This is the structural back of a small sonar transmitter: it holds the electronics, takes the mounting load and is later filled with resin and covered in rubber. The finished unit is 100 x 72 mm. From the centre of the mounting face:
- Four mounting sleeves have 6.4 mm spigots 3 mm long at (±31, ±30), under 8 mm shoulders.
- A 38 x 28 mm circuit board lies 6.5 mm up, centred at x = -6, with M2.5 screws at x = -14 and 8.5 on the centreline that also earth the tray and the cover plate to it.
- A coil 18 mm in diameter and 10.6 mm high stands at x = 24, under the cover plate.
- A cover plate lies at 14 mm, with M2.5 screws at (±18, ±19.5) and 3 mm dowels pressed 6 mm deep at (0, ±19.5).
- An 8 mm cable enters at the -x end, 8.5 mm up.

Sea pressure is 1 MPa; 40 a year.

I mill the tray from solid 6061-T6. Forty a year won't pay for a casting die, and the dowel seats need machining anyway.

A 97 x 69 mm flange, 3 mm thick, matches the sleeve spigots and leaves 1.5 mm for rubber at its edge. On it stands a wall, 82 x 46 mm outside and 7 mm thick. That thickness leaves 2 mm of metal on each side of a dowel. The cavity is 68 x 32 mm. Even without help from the resin, its 3 mm floor sees about 0.5 × 1.0 × 32² / 3² = 57 MPa. Its corners have a 4.5 mm radius, so an 8 mm cutter runs round them without stopping.

Two 6 mm bosses lift the board to 6.5 mm. The tray is anodised, but their tops stay bare, because the tray is earthed to the board through them. The cover plate is earthed to the tray by its four screws, so I tap their holes after anodising. The cable hole is 8.5 mm and leaves 1.25 mm of wall above it, enough since the resin fills round the cable.

The model, in build123d:

```python
"""Transmitter tray."""

from collections import namedtuple
from build123d import *

TX_L = 100
MODULE_W = 72
TX_HOLE_PITCH = 62
HOLE_ROWS = 60
SLEEVE_SEAT = 6.5
SKIN, FLANGE_T, FLANGE_R = 1.5, 3, 3
TRAY_INSET, TRAY_W, TRAY_H, TRAY_R, TRAY_WALL, CAVITY_R = 9, 46, 14, 5, 7, 4.5
CAVITY_W = TRAY_W - 2 * TRAY_WALL
SCREEN_SCREW_Y = (TRAY_W - TRAY_WALL) / 2
TX_SCREEN_PITCH = 36
CABLE_Z = 8.5
CABLE_HOLE = 8.5
FILL_Y = 11
TX_FILL_X = 15
DOWEL_IN = 6
DOWEL_SEAT = 2.98
DOWEL_DRILL = 2.8
DOWEL_DRILL_DEPTH = 7.5
NOTCH_W = 1.6
TX_APERTURE = 44
TX_MARGIN = 7
TX_FOIL_LEG = 5
LEAD_Y = 10
STRIP_PITCH = 2.54
STRIP_WAYS = 5
BOSS_D, BOSS_H = 6, 6.5  # their bare tops earth tray and screen to the board
TUNING_L, TUNING_W, TUNING_X, TUNING_SCREWS = 38, 28, -6, [(-8, 0), (14.5, 0)]
M25_TAP = 2.5
M25_DRILL = 2.05
SCREEN_TAP_DEPTH, SCREEN_DRILL_DEPTH, BOSS_TAP_DEPTH, BOSS_DRILL_DEPTH = 5, 6.5, 4.1, 4.9
TX_MOUNTS = [(TX_HOLE_PITCH * (k - 0.5), s * HOLE_ROWS / 2) for s in (-1, 1) for k in range(2)]
TX_SCREEN_SCREWS = [(TX_SCREEN_PITCH * (k - 0.5), s * SCREEN_SCREW_Y) for s in (-1, 1) for k in range(2)]
STRIP_X = [STRIP_PITCH * (k - (STRIP_WAYS - 1) / 2) for k in range(STRIP_WAYS)]
Module = namedtuple("Module", "length aperture strip_l foil_leg mounts screws dowels fills leads posts elements element_l separators board_x board_size board_screws")
TX = Module(TX_L, TX_APERTURE, TX_APERTURE + 2 * TX_MARGIN, TX_FOIL_LEG, TX_MOUNTS, TX_SCREEN_SCREWS, [(0, -s * SCREEN_SCREW_Y) for s in (-1, 1)],
            [(s * TX_FILL_X, s * FILL_Y) for s in (-1, 1)], [(0, LEAD_Y)], [STRIP_X[0], STRIP_X[-1]], [0], TX_APERTURE, [s * (TX_APERTURE + NOTCH_W) / 2 for s in (-1, 1)],
            TUNING_X, (TUNING_L, TUNING_W), TUNING_SCREWS)
UP = (Align.CENTER, Align.CENTER, Align.MIN)


def outline(points, plane=Plane.XY):
    """A closed polygon as a face on that plane. A point's third value is the radius of that corner."""
    face = Face(Wire.make_polygon([(*p[:2], 0) for p in points]))
    for x, y, radius in [p for p in points if len(p) == 3]:
        face = face.fillet_2d(radius, [face.vertices().sort_by_distance((x, y, 0))[0]])
    return plane * face


def turned(points):
    """The solid of revolution about z of a profile of (radius, z) points."""
    return Solid.revolve(outline(points, Plane.XZ), 360, Axis.Z)


def rod(x, y, z, d, length):
    """A cylinder along x, centred on that point."""
    return Solid.make_cylinder(d / 2, length, Plane((x - length / 2, y, z), z_dir=(1, 0, 0)))


def drill_hole(d, depth, tap=0, tap_depth=0):
    """A hole from z = 0 down, with the drill's point, and its thread at the major diameter."""
    thread = [(d / 2, -tap_depth), (tap / 2, -tap_depth), (tap / 2, 0)] if tap else [(d / 2, 0)]
    return turned([(0, 0), (0, -depth - 0.3 * d), (d / 2, -depth), *thread])


def flange_sketch(length):
    with BuildSketch() as flange:
        RectangleRounded(length - 2 * SKIN, MODULE_W - 2 * SKIN, FLANGE_R)
    return flange.sketch


def wall_sketch(length, out=0):
    with BuildSketch() as wall:
        RectangleRounded(length - 2 * TRAY_INSET + 2 * out, TRAY_W + 2 * out, TRAY_R + out)
    return wall.sketch


def cavity_sketch(length):
    with BuildSketch() as cavity:
        RectangleRounded(length - 2 * TRAY_INSET - 2 * TRAY_WALL, CAVITY_W, CAVITY_R)
    return cavity.sketch


def bosses(m):
    return [(m.board_x + x, y) for x, y in m.board_screws]


def cable_hole(m):
    return rod(TRAY_INSET + TRAY_WALL / 2 - m.length / 2, 0, CABLE_Z, CABLE_HOLE, TRAY_WALL)


m = TX

with BuildPart() as part:
    extrude(flange_sketch(m.length), amount=FLANGE_T)
    extrude(wall_sketch(m.length), amount=TRAY_H)
    extrude(Pos(0, 0, FLANGE_T) * cavity_sketch(m.length), amount=TRAY_H, mode=Mode.SUBTRACT)
    for x, y in bosses(m):
        with Locations((x, y)):
            Cylinder(BOSS_D / 2, BOSS_H, align=UP)
        add(Pos(x, y, BOSS_H) * drill_hole(M25_DRILL, BOSS_DRILL_DEPTH, M25_TAP, BOSS_TAP_DEPTH), mode=Mode.SUBTRACT)
    with Locations(*m.mounts):
        Cylinder(SLEEVE_SEAT / 2, FLANGE_T, align=UP, mode=Mode.SUBTRACT)
    with Locations(*[(x, y, TRAY_H) for x, y in m.screws]):
        add(drill_hole(M25_DRILL, SCREEN_DRILL_DEPTH, M25_TAP, SCREEN_TAP_DEPTH), mode=Mode.SUBTRACT)
    with Locations(*[(x, y, TRAY_H) for x, y in m.dowels]):
        add(drill_hole(DOWEL_DRILL, DOWEL_DRILL_DEPTH, DOWEL_SEAT, DOWEL_IN), mode=Mode.SUBTRACT)
    add(cable_hole(m), mode=Mode.SUBTRACT)

result = part.part
```
